An alternator rotor has to be joined to an engine's crankshaft, and this piece is the joint. Measure z from the shaft's 25 mm shoulder. The shaft is 20 mm thick up to z = 39, with a 6 x 6 x 30 key from z = 5 that stands 2.5 mm proud, and ends in an M14 thread for a flange nut. The rotor is a steel cup with a 4 mm floor from z = 31 to 35; air holes in that floor begin 40 mm from the axis. A fan sits at z = 41 on two M6 screws on a 56 mm circle. Up to z = 18 the piece turns inside a fixed 38 mm bore. It passes 11 N·m at up to 3,800 rpm, and 50,000 are needed a year.

The hub must run true and carry torque through a key, so it is turned from S235 bar, which also welds well to the steel cup. It is 41 mm long, from the shaft's shoulder to the fan's seat, and the nut clamps it there.

The barrel is 36 mm across, leaving 1 mm all round in the fixed bore. The broached keyway reaches 12.8 mm from the axis, with 5.2 mm of steel outside it. At 11 N·m the key pushes with 11 / 0.010 = 1,100 N, about 15 MPa on its 2.5 x 30 mm flank.

A 70 mm flange, 6 mm thick, lies on the outside of the cup's floor. It is wide enough for the two tapped M6 holes and ends 5 mm short of the air holes, which leaves room for the weld. The hub and cup are zinc plated together after welding.

The part in CadQuery (millimetres):

```python
"""Rotor hub. The shaft's 25 mm shoulder is at z = 35 here, so each z is 35 more than in the brief."""

import cadquery as cq

CUP_Z = 70
SHAFT_D, KEY, HUB_D, HUB_FLANGE, HUB_Z, FAN_PCD = 20, 6, 36, 70, (35, CUP_Z + 6), 56
KEYWAY = 12.8

a, b = HUB_Z
flange = (
    cq.Workplane("XY", origin=(0, 0, CUP_Z))
    .circle(HUB_FLANGE / 2)
    .extrude(b - CUP_Z)
)
bore = cq.Workplane("XY", origin=(0, 0, a)).circle(SHAFT_D / 2).extrude(b - a)
keyway = cq.Workplane("XY", origin=(0, 0, a)).box(KEYWAY, KEY, b - a, centered=(False, True, False))
fan_bolts = (
    cq.Workplane("XY", origin=(0, 0, CUP_Z))
    .polarArray(FAN_PCD / 2, 0, 360, 2)
    .circle(6 / 2)
    .extrude(b - CUP_Z)
)

hub = (
    cq.Workplane("XY", origin=(0, 0, a))
    .circle(HUB_D / 2)
    .extrude(CUP_Z - a)
    .faces("<Z")
    .edges()
    .chamfer(1)
    .union(flange)
    .cut(bore)
    .cut(keyway)
    .cut(fan_bolts)
)

result = hub
```
